- Holds a small ball bearing in the middle of a circuit board, so that the joint's turning centre tube centres the board and its encoder readers.
- Datum: underside of the board, z = 0, z upward.
- Board: 1.6 mm thick, centre hole Ø23.06.
- Bearing: 15 × 21 × 4 mm; its inner ring, up to Ø17, turns with the tube.
- Below: the motor shaft's end and its encoder ring spin at z = -2.5.
- Above: the output's encoder ring turns at z = 4.1.
- Beside it on the board, above and below: encoder readers from radius 12.3 outward.
- Load: a few newtons as the board is pushed on; no heat worth counting.
- Needed: 3,000 a year.

There are only 6.6 mm between the two spinning rings, and the bearing alone takes 4, so the hub is a thin ring 4.8 mm high that straddles the board. It runs from z = -1.6 to 3.2 and leaves 0.9 mm to the rings on both sides.

The bearing goes in from below, with 0.005 mm of interference a side, and stops under a 0.8 mm lip. The lip's opening is Ø19.4, so it touches only the outer ring. The wall round the bearing is 1 mm.

Outside, Ø23 fits the board's hole with 0.03 mm a side for adhesive. A flange of Ø24 rests on the board's top and sets the height; any wider and it would soon meet the readers at radius 12.3.

The hub has to be concentric far better than a drilled board, so bore and outside are turned together, from 6061-T6.

The part in CadQuery (millimetres):

```python
"""Small bearing hub."""

import cadquery as cq

TUBE_BEARING_WIDE = 4
SLIDING_SEAT = 0.005
BOARD_THICK = 1.6
HUB_WALL = 1
HUB_LIP = 0.8

tube_bearing_r = 10.5
edge = 0.2


def hub_profile():
    """Its underside lies as far under the control board as its flange stands over it."""
    bore, outer, low, top = tube_bearing_r - SLIDING_SEAT, tube_bearing_r + HUB_WALL, -BOARD_THICK, TUBE_BEARING_WIDE + HUB_LIP - BOARD_THICK
    return [
        (bore, low + edge),
        (bore + edge, low),
        (outer - edge, low),
        (outer, low + edge),
        (outer, BOARD_THICK),
        (outer + 0.5, BOARD_THICK),
        (outer + 0.5, top),
        (bore - HUB_LIP, top),
        (bore - HUB_LIP, top - HUB_LIP),
        (bore, top - HUB_LIP),
    ]


result = cq.Workplane("XZ").polyline(hub_profile()).close().revolve(360, (0, 0, 0), (0, 1, 0))
```
